Design the body and air cylinder of a small three-jaw gripper, 1,000 a year, within 22 mm diameter, for 6.5 bar. Depths run from the jaw face: steel T-headed jaws at 90, 210 and 330° slide between 2.1 and 5.7 mm (heads 6.96 wide, necks 4), each loaded axially by 24 N; their 12 mm three-armed wedge reaches 7.05; an M7 × 0.5 bush seats at 10.5 over a 3 × 1 rod seal; a 10.4 mm piston, only 9 mm across below 14.3 when forward, works from 12.6 to 19.25; a 10.9 mm cap, with a 9.6 mm waist and air holes from 20.4 to 22.25 and its seal at 23.6, ends at 25.2 under an 11 × 1 DIN 472 circlip. The back, at 27, takes M2.5 screws, or M1.6 × 16 from the front, at 41, 161 and 281° on a 15.6 mm circle, plus two pins (smallest reamer 2 mm). Provide air connections at the side (M3) and through the back, two 4 mm round switches, a 10.8 mm cover with three pegs on a 4.7 mm radius, a 17.2 × 4.8 mm label, and a bracket's M1.4 screw between 1 mm pins 4 mm apart.

One piece serves as cylinder and jaw guide, so the guides need no joint to the bore. I turn it from 7075-T6, mill it from both ends and around its side, hard anodise it for the sliding steel jaws, and hone the bore afterwards.

The screw counterbores and their chamfers reach 9.85 mm from the axis, so the body is 20 mm across. The piston bore is 10.5 mm and opens to 11 mm for the cap; a cone between them leads the piston seal in. The switch grooves leave 0.6 mm of wall beside that seat: 0.65 × 5.5/0.6 = 6 MPa at 6.5 bar.

The jaw slots are 7 mm wide under 2.1 mm lips. The middle of each floor is relieved by 0.25 mm, so a jaw bears only on the sides. Pockets 3.6 mm wide give the wedge's arms room. The two pin holes in the back are 2 mm, the smallest we ream. Plugged M2 passages carry air from the rear face to both chambers.

The part in build123d (millimetres):

```python
"""Housing."""

import math
from build123d import *

JAW_ANGLES = (90, 210, 330)
LEAD_IN, EDGE = 0.3, 0.2  # chamfers
SEAL_RAMP = 20  # degrees, on the edges that an O-ring is pushed over
CORE = {1.4: 1.1, 1.6: 1.25, 2: 1.6, 2.5: 2.05, 3: 2.5}  # tap drills
BODY_D, BODY_H = 20, 27
SLOT_W, LIP, SLOT_FLOOR = 7, 2.1, 5.7
NECK_W, NECK_CHAMFER = 4.5, 0.25
RELIEF_W, RELIEF_FLOOR = 3.6, SLOT_FLOOR + 0.25  # the jaw bears only on the sides of the slot floor
SEAT_D, SEAT_DEPTH = 11, 0.5  # for the cover
CHAMBER_D, CHAMBER_FLOOR, ARM_POCKET_R = 7.2, 7.3, 5.2  # room for the wedge
BORE_D, BORE_FLOOR, BORE_TOP = 10.5, 12.6, 19.25
CAP_SEAT_D = 11  # all that the switch grooves allow; its cone stops the cap and leads the piston seal in
CLIP_GROOVE_D, CLIP_GROOVE_W, CLIP_TOP = 11.4, 1.1, 26.2  # groove to DIN 472 for an 11 bore; its idle flank is a ramp for the cap seal
RETAINER_M, RETAINER_PITCH, RETAINER_TAPPED, RETAINER_SEAT = 7, 0.5, 9.75, 10.5
PILOT_D = RETAINER_M - RETAINER_PITCH  # the thread's bored core centres the retainer
GLAND_FLOOR, GLAND_MOUTH, GLAND_LEAD, ROD_HOLE_D = 11.9, 0.15, 0.3, 3.2
BOLT_R, BOLT_ANGLES = 7.8, (41, 161, 281)
CBORE_D = 3.5
CBORE_DEPTH, BOLT_M, BOLT_THREAD = 13.5, 2.5, 5
DOWEL_ANGLES, DOWEL_DEPTH, REAMER_ROOM = JAW_ANGLES[1:], 3, 0.6
DOWEL_D, DOWEL_DRILL_D = 2, 1.85
GROOVE_ANGLES = (248, 8)
GROOVE_D, GROOVE_R, GROOVE_END = 4.2, 8.2, 6.1
MOUTH_W, MOUTH_END, MOUTH_FLOOR_R = 3.6, 8.3, 9
SIDE_CHAMFER_R = 9.65  # where the chamfers of groove mouths and label recess begin
FLAT_ANGLE, FLAT_R, FLAT_W, FLAT_Z = JAW_ANGLES[1], 9.35, 3, 8.2
FLAT_END, FLAT_END_DEPTH = 3.3, 0.15  # the chamfer runs on round its ends
PIN_D, PIN_PITCH, FLAT_M = 1, 4, 1.4
PIN_DEPTH, SMALL_THREAD, SMALL_DRILLED = 2, 2, 2.6  # depths of the pin holes, of the M1.4 thread and of its tap drill
PORT_ANGLE, PORT_A_Z, PORT_B_Z = (BOLT_ANGLES[0] + BOLT_ANGLES[1]) / 2, 21, 13
PORT_M, PORT_THREAD, SPOT_D = 3, 3.5, 7  # M3 ports to ISO 16030
SPOT_R, PORT_FLOOR_R = 9.35, 4.6  # the spot face is flat all round, and the tap drill runs on into the bore
DIRECT_R, DIRECT_SPREAD = 7.75, 32  # each direct port has a flat land 4.1 across, for a 2 x 1 O-ring in the adapter
DIRECT_M = 2
DIRECT_THREAD = 3
PASSAGES = ((PORT_ANGLE - DIRECT_SPREAD, PORT_A_Z), (PORT_ANGLE + DIRECT_SPREAD, PORT_B_Z))  # angle of each passage, z of its cross drilling
CROSS_D = 1
CROSS_THREAD_R = 7.3
CROSS_CORE_R = 6.65
LABEL_ANGLE = JAW_ANGLES[2]
LABEL_Z = 16.4
RECESS_L, RECESS_W, RECESS_R = 17.6, 5, 9.5
ROD_D = 3
ROD_PLAY = 0.03
SLIDING_GAP = 0.88
ROD_GLAND_D = ROD_D - ROD_PLAY + 2 * SLIDING_GAP
PEG_D = 1.2
PEG_R = 4.7
PEG_HOLE_FLOOR = 1.8
PEG_ANGLES = [angle + 180 for angle in JAW_ANGLES]
UP = (Align.CENTER, Align.CENTER, Align.MIN)
DOWN = (Align.CENTER, Align.CENTER, Align.MAX)


def outward(angle):
    return Vector(math.cos(math.radians(angle)), math.sin(math.radians(angle)), 0)


def side_plane(angle, r, z=0):
    """Faces outward at radius r; its x runs along the gripper's axis."""
    return Plane(origin=outward(angle) * r + Vector(0, 0, z), x_dir=(0, 0, 1), z_dir=outward(angle))


def ramp(rise):
    """The length of an O-ring's lead-in of that height."""
    return rise / math.tan(math.radians(SEAL_RAMP))


def both_sides(half):
    """A half outline (x, y), closed by its mirror image in y."""
    return [*half, *((x, -y) for x, y in reversed(half))]


def turned(outline):
    """The section of a turned piece from its (radius, z) corners."""
    with BuildSketch(Plane.XZ) as section:
        Polygon(*outline, align=None)
    return section.sketch


def groove(r, root, z, width):
    """The corners of a turned groove that begins at z."""
    return [(r, z), (root, z), (root, z + width), (r, z + width)]


def side_slot(angle, floor_r, z, length, width):
    """What a round-ended slot along the body takes away, with the chamfer of its edge."""
    rise = BODY_D / 2 - SIDE_CHAMFER_R + EDGE
    with BuildPart(mode=Mode.PRIVATE) as slot:
        with BuildSketch(side_plane(angle, floor_r, z)):
            SlotOverall(length, width)
        extrude(amount=SIDE_CHAMFER_R - floor_r)
        for step in (0, rise):
            with BuildSketch(side_plane(angle, SIDE_CHAMFER_R + step, z)):
                SlotOverall(length + 2 * step, width + 2 * step)
        loft(ruled=True)
    return slot.part


def rim_chamfer(angle, z, way, width, floor_r):
    """What a chamfer takes away where a wall at z, which rises from floor_r, meets the body's round; the metal lies on the side of way."""
    r = BODY_D / 2
    with BuildPart(mode=Mode.PRIVATE) as ring:
        revolve(turned([(r - LEAD_IN, z), (r + LEAD_IN, z), (r + LEAD_IN, z + way * 2 * LEAD_IN)]), Axis.Z)
        with BuildSketch(Plane(origin=outward(angle) * floor_r + Vector(0, 0, z), x_dir=outward(angle), z_dir=outward(angle - 90))):
            Polygon((0, 0), (BODY_D, -BODY_D), (BODY_D, BODY_D), align=None)
        extrude(amount=width / 2, both=True, mode=Mode.INTERSECT)
    return ring.part


def mouth_edges():
    """The upright edges of a T-slot's mouth: where their chamfers begin, how far aside they lie, and their ends along the axis."""
    return [(math.sqrt((BODY_D / 2 - LEAD_IN)**2 - half**2), half, low, high)
            for half, low, high in ((NECK_W / 2, -LEAD_IN, LIP + LEAD_IN), (SLOT_W / 2, LIP + LEAD_IN, SLOT_FLOOR))]


def upright_chamfers(angle, floor_r, aside, low, high):
    """What the chamfers of two edges along the body take away, one on each side of that angle."""
    with BuildPart(mode=Mode.PRIVATE) as pair:
        for side in (-1, 1):
            for step in (0.01, 3 * LEAD_IN):
                with BuildSketch(side_plane(angle, floor_r + step, (low + high) / 2)):
                    with Locations((0, side * aside)):
                        SlotCenterToCenter(high - low, 2 * step)
            loft(ruled=True)
    return pair.part


r, bore, seat, clip, gland = BODY_D / 2, BORE_D / 2, CAP_SEAT_D / 2, CLIP_GROOVE_D / 2, ROD_GLAND_D / 2
with BuildPart() as housing:
    revolve(turned([
        (SEAT_D / 2 + NECK_CHAMFER, 0), (r - EDGE, 0), (r, EDGE), (r, BODY_H - EDGE), (r - EDGE, BODY_H),
        (seat + EDGE, BODY_H), (seat, BODY_H - ramp(EDGE)), *groove(seat, clip, CLIP_TOP, -CLIP_GROOVE_W)[:3], (seat, CLIP_TOP - CLIP_GROOVE_W - ramp(clip - seat)),
        (seat, BORE_TOP + ramp(seat - bore)), (bore, BORE_TOP), (bore, BORE_FLOOR), (ROD_HOLE_D / 2, BORE_FLOOR), (ROD_HOLE_D / 2, GLAND_FLOOR),
        (gland, GLAND_FLOOR), (gland, RETAINER_SEAT + GLAND_LEAD), (gland + GLAND_MOUTH, RETAINER_SEAT),
        (PILOT_D / 2, RETAINER_SEAT), (PILOT_D / 2, RETAINER_TAPPED), (RETAINER_M / 2, RETAINER_TAPPED), (RETAINER_M / 2, CHAMBER_FLOOR),
        (CHAMBER_D / 2, CHAMBER_FLOOR), (CHAMBER_D / 2, SEAT_DEPTH), (SEAT_D / 2, SEAT_DEPTH), (SEAT_D / 2, NECK_CHAMFER),
    ]), Axis.Z)

    # T-slots, each with a pocket for an arm of the wedge and a lead-in at its mouth
    for angle in JAW_ANGLES:
        with BuildSketch(side_plane(angle, 0)):
            Polygon(*both_sides([
                (0, NECK_W / 2 + NECK_CHAMFER), (NECK_CHAMFER, NECK_W / 2), (LIP, NECK_W / 2), (LIP, SLOT_W / 2),
                (SLOT_FLOOR, SLOT_W / 2), (SLOT_FLOOR, RELIEF_W / 2), (RELIEF_FLOOR, RELIEF_W / 2),
            ])[::-1], align=None)
        extrude(amount=BODY_D, dir=outward(angle), mode=Mode.SUBTRACT)
        with BuildSketch(Plane.XY.offset(SLOT_FLOOR)):
            with Locations(outward(angle) * ARM_POCKET_R / 2):
                SlotCenterToCenter(ARM_POCKET_R, RELIEF_W, rotation=angle)
        extrude(amount=CHAMBER_FLOOR - SLOT_FLOOR, mode=Mode.SUBTRACT)
        add(rim_chamfer(angle, SLOT_FLOOR, 1, SLOT_W, 0), mode=Mode.SUBTRACT)
        for edge in mouth_edges():
            add(upright_chamfers(angle, *edge), mode=Mode.SUBTRACT)

    # holes for the cover's pegs
    with PolarLocations(PEG_R, len(PEG_ANGLES), PEG_ANGLES[0]):
        Cylinder(PEG_D / 2, PEG_HOLE_FLOOR, align=UP, mode=Mode.SUBTRACT)

    # switch grooves
    for angle in GROOVE_ANGLES:
        with Locations(outward(angle) * GROOVE_R + Vector(0, 0, GROOVE_END)):
            Cylinder(GROOVE_D / 2, BODY_H, align=UP, mode=Mode.SUBTRACT)
        add(side_slot(angle, MOUTH_FLOOR_R, MOUTH_END + BODY_H / 2, BODY_H + MOUTH_W, MOUTH_W), mode=Mode.SUBTRACT)

    # label recess
    add(side_slot(LABEL_ANGLE, RECESS_R, LABEL_Z, RECESS_L, RECESS_W), mode=Mode.SUBTRACT)

    # bracket flat with two pin holes and a thread
    flat = side_plane(FLAT_ANGLE, FLAT_R, FLAT_Z)
    with Locations(flat):
        Box(FLAT_W, BODY_D, r, align=UP, mode=Mode.SUBTRACT)
        Cylinder(FLAT_M / 2, SMALL_THREAD, align=DOWN, mode=Mode.SUBTRACT)
        Cylinder(CORE[FLAT_M] / 2, SMALL_DRILLED, align=DOWN, mode=Mode.SUBTRACT)
        with GridLocations(0, PIN_PITCH, 1, 2):
            Cylinder(PIN_D / 2, PIN_DEPTH, align=DOWN, mode=Mode.SUBTRACT)
    for way in (-1, 1):
        add(rim_chamfer(FLAT_ANGLE, FLAT_Z + way * FLAT_W / 2, way, BODY_D, FLAT_R), mode=Mode.SUBTRACT)
    add(upright_chamfers(FLAT_ANGLE, FLAT_R - FLAT_END_DEPTH, FLAT_END, FLAT_Z - FLAT_W / 2, FLAT_Z + FLAT_W / 2), mode=Mode.SUBTRACT)

    # mounting holes and dowel holes
    with PolarLocations(BOLT_R, len(BOLT_ANGLES), BOLT_ANGLES[0]):
        Cylinder(CORE[BOLT_M] / 2, BODY_H, align=UP, mode=Mode.SUBTRACT)
        Cylinder(CBORE_D / 2, CBORE_DEPTH, align=UP, mode=Mode.SUBTRACT)
        Cone(CBORE_D / 2 + LEAD_IN, CBORE_D / 2, LEAD_IN, align=UP, mode=Mode.SUBTRACT)
        with Locations((0, 0, BODY_H)):
            Cylinder(BOLT_M / 2, BOLT_THREAD, align=DOWN, mode=Mode.SUBTRACT)
    with Locations(*[outward(angle) * BOLT_R + Vector(0, 0, BODY_H) for angle in DOWEL_ANGLES]):
        Cylinder(DOWEL_D / 2, DOWEL_DEPTH, align=DOWN, mode=Mode.SUBTRACT)
        Cylinder(DOWEL_DRILL_D / 2, DOWEL_DEPTH + REAMER_ROOM, align=DOWN, mode=Mode.SUBTRACT)
        Cone(DOWEL_D / 2, DOWEL_D / 2 + LEAD_IN, LEAD_IN, align=DOWN, mode=Mode.SUBTRACT)

    # air: side ports, and direct ports whose passages reach the bore by cross drillings
    for angle, z in PASSAGES:
        with Locations(side_plane(PORT_ANGLE, SPOT_R, z)):
            Cylinder(SPOT_D / 2, r, align=UP, mode=Mode.SUBTRACT)
            Cylinder(PORT_M / 2, PORT_THREAD, align=DOWN, mode=Mode.SUBTRACT)
            Cylinder(CORE[PORT_M] / 2, SPOT_R - PORT_FLOOR_R, align=DOWN, mode=Mode.SUBTRACT)
        with Locations(outward(angle) * DIRECT_R + Vector(0, 0, BODY_H)):
            Cylinder(DIRECT_M / 2, DIRECT_THREAD, align=DOWN, mode=Mode.SUBTRACT)
            Cylinder(CORE[DIRECT_M] / 2, BODY_H - z, align=DOWN, mode=Mode.SUBTRACT)
        with Locations(side_plane(angle, r, z)):
            Cylinder(DIRECT_M / 2, r - CROSS_THREAD_R, align=DOWN, mode=Mode.SUBTRACT)
            Cylinder(CORE[DIRECT_M] / 2, r - CROSS_CORE_R, align=DOWN, mode=Mode.SUBTRACT)
            Cylinder(CROSS_D / 2, r, align=DOWN, mode=Mode.SUBTRACT)

result = housing.part
```
